We need 5,000 a year of the plate that closes the belly of a small camera drone and carries its sprung nose, which weighs about 50 g. With the craft's centre as datum (x left, y rear, mm), M2 screws fix it under the hull at (±16.9, −59.9), (±15.6, −18.6) and (±8.8, 58.7); the nose rests on rubber bushes at (±10.5, −58.6) and (±4.6, −17.1), each with a 4 mm waist in a groove 1 mm high, a lower flange 5.5 mm across and about 1 mm thick, and a screw head 1.3 mm high under it. A transmitter 13 wide and 33.5 long, centred at (0, −38.85), dips into the plate's thickness and moves 0.8 mm each way, the control board above the middle and rear needs cooling air, and in a hard landing the frame must take the blow with the bushes.

The bushes set the section. Their groove takes only 1 mm, while the plate should be stiffer than that, so I use 2 mm 7075-T6 and sink each bush's lower flange in a counterbore 6 mm wide and 1 mm deep. The bush screws' heads then stand within 0.1 mm of the plate's own 1.2 mm button heads, and the frame shares a hard landing. Without the counterbores they would stand 1 mm lower and strike first.

The window for the transmitter is 14.8 x 35.1 mm, which covers its 0.8 mm of movement on every side. Behind it, two groups of six slots, 3.2 mm wide at 5.5 mm pitch, let air to the control board and leave 2.3 mm bars between them.

All holes, counterbores, slots and the 0.3 mm outer bevel are milled from the outward face, so the sheet is clamped once.

The model, in CadQuery:

```python
"""Bottom plate. Its bevelled face goes outward."""

import cadquery as cq

BOTTOM_T = 2
BEVEL = 0.3
M2_CLEAR = 2.2
TAIL_POST = (8.8, 58.7)
RING_POST, BAY_POST = (16.9, -59.9), (15.6, -18.6)  # short posts for the bottom plate
FLOAT = 0.8  # the nose may move so far on its dampers, in any direction, before it meets the frame
STACK_Y = 3.4
BOTTOM_EDGE = [(19.6, -62.5, 1.5), (19.6, -59.2, 1), (12.4, -46, 25), (12.4, -31, 25), (21.2, -15, 4), (21.2, 15, 4), (12.2, 31, 25), (12.2, 46, 25), (14.5, 58, 2), (10.5, 62.5, 2)]
VENT_W, VENT_PITCH, VENTS = 3.2, 5.5, [(STACK_Y + 1, 28, 6), (37.5, 13, 6)]  # two groups: y, length, count
FRONT_DAMPER = (10.5, -58.6)
REAR_DAMPER = (4.6, -17.1)
DAMPER_WAIST = 4
DAMPER_SEAT = (6, 1)  # its lower flange is sunk in the plate, so that the frame takes a hard landing
UNIT, UNIT_W, UNIT_AT = 33.5, 13, (-38.85, 20.6)
UNIT_WINDOW = (UNIT_W + 2 * FLOAT + 0.2, UNIT + 2 * FLOAT, 1.4)  # in the bottom plate


def outline(corners, thickness):
    """A plate through corners (x, y, radius), each rounded by its radius."""
    plate = cq.Workplane("XY").polyline([c[:2] for c in corners]).close().extrude(thickness)
    for x, y, r in corners:
        plate = plate.edges(cq.selectors.NearestToPointSelector((x, y, thickness / 2))).fillet(r)
    return plate


def flipped(corners):
    return [(-c[0], *c[1:]) for c in reversed(corners)]


def both(half):
    """The corners of one half, followed by those of the other."""
    return half + [c for c in flipped(half) if c[0]]


def pair(x, y):
    return [(x, y), (-x, y)]


BOTTOM_SCREWS = pair(*RING_POST) + pair(*BAY_POST) + pair(*TAIL_POST)
DAMPERS = pair(*FRONT_DAMPER) + pair(*REAR_DAMPER)

window_w, window_l, window_r = UNIT_WINDOW
window = (
    cq.Workplane("XY", origin=(0, UNIT_AT[0], 0))
    .rect(window_w, window_l)
    .extrude(BOTTOM_T)
    .edges("|Z")
    .fillet(window_r)
)

plate = outline(both(BOTTOM_EDGE), BOTTOM_T).cut(window)
for y, length, count in VENTS:
    vents = (
        cq.Workplane("XY", origin=(0, y, 0))
        .rarray(1, VENT_PITCH, 1, count)
        .slot2D(length, VENT_W)
        .extrude(BOTTOM_T)
    )
    plate = plate.cut(vents)

result = (
    plate.faces(">Z")
    .edges()
    .chamfer(BEVEL)
    .faces(">Z")
    .workplane(origin=(0, 0, 0))
    .pushPoints(BOTTOM_SCREWS)
    .hole(M2_CLEAR)
    .faces(">Z")
    .workplane(origin=(0, 0, 0))
    .pushPoints(DAMPERS)
    .cboreHole(DAMPER_WAIST, *DAMPER_SEAT)
)
```
